Two yokes stand end to end on a servo motor's shaft; each carries eight magnets and closes their magnetic circuit. The shaft's seat is 16.035 mm across, with one 3 mm wide key common to both yokes, whose top is 9.2 mm from the axis. The magnets are flat-backed, 9.2 mm wide, 23 mm long and 2.7 mm thick at the crown, weigh 3.9 g each, and must end up 30 mm across. They are bonded on, and have to be placed evenly without a separate jig.

To cut cogging, one yoke's magnets must stand 7.5° round from the other's. Each yoke passes 1.9 N m at peak and runs at up to 5000 rpm, at about 100 °C. Volume is 200,000 a year.

One part number can serve both positions if the magnet seats are 3.75° off the keyway: turn the second yoke over and the rows stand 7.5° apart. Such an outline is the same all along the axis, so it is pressed and sintered with the keyway formed by the core rod. Only the 16 mm bore is reamed, for 0.035 mm of press fit.

Eight flats, 24.6 mm across, bring 2.7 mm magnets out to 30 mm. Between them stand ribs 0.5 mm high that leave 9.3 mm for a 9.2 mm magnet, which places it while the adhesive cures. The ribs needn't hold it: the pull at 5000 rpm is only about 14 N.

The wall under the flats is 4.3 mm. Half a magnet's flux, 4.6 mm wide at about 1 T, makes 1.1 T there. At the keyway 2.8 mm remains, with the steel key behind it. The keyway is 3.04 mm wide and clears the key's top by 0.2 mm.

The part in CadQuery (millimetres):

```python
"""Rotor yoke. Ribs place the magnets. Their seats are half the skew off the keyway, so that the second yoke, turned over, gives the whole."""

from math import hypot
import cadquery as cq

LEAD_IN = 0.4
YOKE_KEY_W = 3
YOKE_KEYWAY_DEPTH = 1.4
YOKE_KEY_PLAY = 0.04
POLES, ROW_L, SKEW = 8, 23, 7.5
YOKE_FLATS = 24.6
YOKE_BORE = 16
MAGNET_W = 9.2
MAGNET_PLAY, YOKE_RIB_H = 0.1, 0.5


def turned(outline):
    """A solid of revolution about Z from (radius, z) corners."""
    return cq.Workplane("XZ").polyline(outline).close().revolve(360, (0, 0), (0, 1))


def yoke_keyway():
    depth = YOKE_BORE / 2 + YOKE_KEYWAY_DEPTH
    return (
        cq.Workplane("XY")
        .center(0, -depth / 2)
        .rect(YOKE_KEY_W + YOKE_KEY_PLAY, depth)
        .extrude(ROW_L)
        .edges("|Z")
        .fillet(0.15)
    )


r = YOKE_BORE / 2
magnet_seats = (
    cq.Workplane("XY")
    .polarArray(YOKE_FLATS / 2 + MAGNET_W / 2, SKEW / 2, 360, POLES)
    .rect(MAGNET_W, MAGNET_W + MAGNET_PLAY)
    .extrude(ROW_L)
)
yoke = (
    cq.Workplane("XY")
    .circle(hypot(YOKE_FLATS / 2 + YOKE_RIB_H, MAGNET_W / 2))
    .extrude(ROW_L)
    .cut(magnet_seats)
    .cut(yoke_keyway())
    .cut(turned([(0, 0), (r + LEAD_IN, 0), (r, LEAD_IN), (r, ROW_L - LEAD_IN), (r + LEAD_IN, ROW_L), (0, ROW_L)]))
)

result = yoke
```
